It closes the right wheel gearcase of a floor robot. Datum: wheel axle; x rearward, y down, z outboard from the case's inner face.
- The PA6-GF30 case is an open cup with its rim at z = 14.2. Its outline wraps circles of radius 20.5 at (0, 0), 18.6 at (-21.5, -1.5), 15.5 at (-40.1, -2.8), 8 at (-55.1, -3.9) and 5.6 at (-54.5, -11.8) and (-55.6, 4.1); its wall is 2.2 thick.
- Bosses for 2.2 mm tapping screws: (-48, 12.3), (-45.8, -18.8), (16.1, 13.9), (17.8, -11.5).
- Two 2 mm gear pins end at z = 17, at (-21.5, -1.5) and (-40.1, -2.8); gears end at z = 13.5. Each pin loads the cover with up to 20 N.
- A bronze bush, 4 x 8 x 4, sits from z = 12.5 to 16.5 round the axle, which ends at z = 17; 25 N.
- A spring's hook of 0.9 mm wire hangs on a case peg at (-58, -26.5), which ends at z = 14. It must not slip off.
- Keep hair and dust out. Room ends at z = 18.8.
- 60,000 a year.

The gears run well only if cover and case hold their pins on the same centres. I use the case's own material, PA6-GF30, so both shrink and swell alike, and mould it with all seats in one piece.

The cover is a 2.5 mm plate that follows the case's outline. A lip 0.5 mm deep fits inside the wall with 0.1 mm of play; it centres the cover and gives hair a corner to turn.

Two small bosses take the ends of the gear pins and stop 0.2 mm short of the gears. A larger one holds the bush between six crush ribs, which grip it without a precise bore. All three are closed outboard, so nothing gets in along pins or axle; the highest ends at z = 18.5.

At the front an ear reaches over the spring's peg. Only 0.2 mm is left between them, less than the wire's 0.9 mm, so the hook cannot come off. Four screws hold the cover.

The part in CadQuery (millimetres):

```python
"""Right gear cover."""

import math
import cadquery as cq

WALL = 2.5
SMALL_BOSS_R = 2.6
SMALL_CLEAR = 2.5
WHEEL_R = 32.5
CASE_DEPTH = 14.2
CASE_WALL = 2.2
TRAIN_ANGLE = 176  # from the axle to the motor
PINION_TEETH = 12
STAGES = (0.5, 48), (0.6, 50), (0.8, 42)  # module and teeth of each stage's wheel: 58.3 to 1
GEAR_END = 13.5
PIN_D, PIN_L, PIN_Z = 2, 16, 1  # gear pins
AXLE_STEPS = -13.5, -3.5, 3.2, 11.6, 17  # inner end, wheel shoulder, gear shoulder, journal, outer end
CLIP_T = 0.6
AXLE_PLAY = 0.3
HORN = (-58, 59)
MOTOR_SCREWS = 8


def polar(r, degrees, centre=(0, 0)):
    return centre[0] + r * math.cos(math.radians(degrees)), centre[1] + r * math.sin(math.radians(degrees))


def bearing(a, b):
    return math.degrees(math.atan2(b[1] - a[1], b[0] - a[0]))


def swung(point, centre, degrees):
    return polar(math.dist(point, centre), bearing(centre, point) + degrees, centre)


def mesh_distance(module, a, b):
    return module * (a + b) / 2


SECOND_AT = polar(mesh_distance(STAGES[2][0], PINION_TEETH, STAGES[2][1]), TRAIN_ANGLE)
FIRST_AT = polar(mesh_distance(STAGES[1][0], PINION_TEETH, STAGES[1][1]), TRAIN_ANGLE, SECOND_AT)
FIRST_SPAN = mesh_distance(STAGES[0][0], PINION_TEETH, STAGES[0][1])
MOTOR_AT = polar(FIRST_SPAN, TRAIN_ANGLE, FIRST_AT)
WHEEL_MOTOR_SCREWS = [polar(MOTOR_SCREWS, TRAIN_ANGLE + a, MOTOR_AT) for a in (-90, 90)]
WHEEL_CASE = [((0, 0), 20.5), (SECOND_AT, 18.6), (FIRST_AT, 15.5), (WHEEL_MOTOR_SCREWS[0], 5.6), (MOTOR_AT, 8), (WHEEL_MOTOR_SCREWS[1], 5.6)]
WHEEL_CASE_SCREWS = [swung(p, (0, 0), TRAIN_ANGLE) for p in ((47, 15.6), (47, -15.6), (-17, 12.7), (-17, -12.7))]
OUTER_BUSH_Z = AXLE_STEPS[3] + CLIP_T + AXLE_PLAY
HERE = ((0, 0),)


def band_plate(circles, low, high, grow=0):
    """A plate with the outline of a band drawn tight round circles (centre, radius)."""
    circles = [(c, r + grow) for c, r in circles]
    ways = [k / 2 for k in range(720)]
    outer = [max(range(len(circles)), key=lambda i: sum(u * v for u, v in zip(circles[i][0], polar(1, way))) + circles[i][1]) for way in ways]
    ring = [circles[i] for k, i in enumerate(outer) if i != outer[k - 1]]
    normals = [bearing(a, b) - math.degrees(math.acos((ra - rb) / math.dist(a, b))) for (a, ra), (b, rb) in zip(ring, ring[1:] + ring[:1])]
    outline = cq.Workplane("XY", origin=(0, 0, low))
    for k, (centre, r) in enumerate(ring):
        start, end = normals[k - 1], normals[k]
        first = polar(r, start, centre)
        outline = outline.lineTo(*first) if k else outline.moveTo(*first)
        outline = outline.threePointArc(polar(r, start + (end - start) % 360 / 2, centre), polar(r, end, centre))
    return outline.close().extrude(high - low)


def turned(profile, spots=HERE):
    """A profile of (radius, height) revolved at each spot."""
    body = cq.Workplane("XZ").polyline(profile).close().revolve(360, (0, 0), (0, 1)).val()
    return cq.Workplane("XY").pushPoints(spots).eachpoint(lambda spot: body.moved(spot))


def rod(r, low, high, spots=HERE):
    return cq.Workplane("XY", origin=(0, 0, low)).pushPoints(spots).circle(r).extrude(high - low)


def bore(d, mouth, floor, spots=HERE, lead=0.3):
    """A plain hole with a lead-in at its mouth."""
    return turned([(0, mouth), (d / 2 + lead, mouth), (d / 2, mouth + lead), (d / 2, floor), (0, floor)], spots)


def from_axle(y, z):
    return y, z - WHEEL_R


top = CASE_DEPTH + WALL
pins = [FIRST_AT, SECOND_AT]

# covers the peg's tip, and so keeps the spring's hook on it
ear = band_plate([(from_axle(*HORN), SMALL_BOSS_R), (WHEEL_CASE_SCREWS[1], SMALL_BOSS_R), WHEEL_CASE[3]], CASE_DEPTH, top)

# The flat half, with a lip that laps into the cup.
lip = band_plate(WHEEL_CASE, CASE_DEPTH - 0.5, CASE_DEPTH, -CASE_WALL - 0.1).cut(
    band_plate(WHEEL_CASE, CASE_DEPTH - 0.5, CASE_DEPTH, -CASE_WALL - 1.3)
)
cover = (
    ear.union(band_plate(WHEEL_CASE, CASE_DEPTH, top))
    .union(rod(SMALL_BOSS_R, CASE_DEPTH, top, WHEEL_CASE_SCREWS))
    .union(lip)
    .union(rod(2.4, GEAR_END + 0.2, PIN_Z + PIN_L + 1.4, pins))
    .cut(bore(PIN_D + 0.04, GEAR_END + 0.2, PIN_Z + PIN_L + 0.3, pins))
    .cut(rod(SMALL_CLEAR / 2, CASE_DEPTH - 1, top, WHEEL_CASE_SCREWS))
)

# for a bush 4 x 8 x 4, with six crush ribs that are 0.12 tight on it
bush_d, bush_floor = 8, OUTER_BUSH_Z + 4
ribs = turned(
    [(0, OUTER_BUSH_Z + 0.4), (0.2, OUTER_BUSH_Z + 0.4), (0.4, OUTER_BUSH_Z + 1), (0.4, bush_floor), (0, bush_floor)],
    [polar(bush_d / 2 + 0.34, 60 * k) for k in range(6)],
)
cover = (
    cover.union(rod(5.7, OUTER_BUSH_Z, 18.5))
    .cut(bore(bush_d + 0.04, OUTER_BUSH_Z, bush_floor))
    .union(ribs)
    .cut(rod(2.5, CASE_DEPTH, AXLE_STEPS[4] + 0.3))
)

result = cover.mirror("XZ")
```
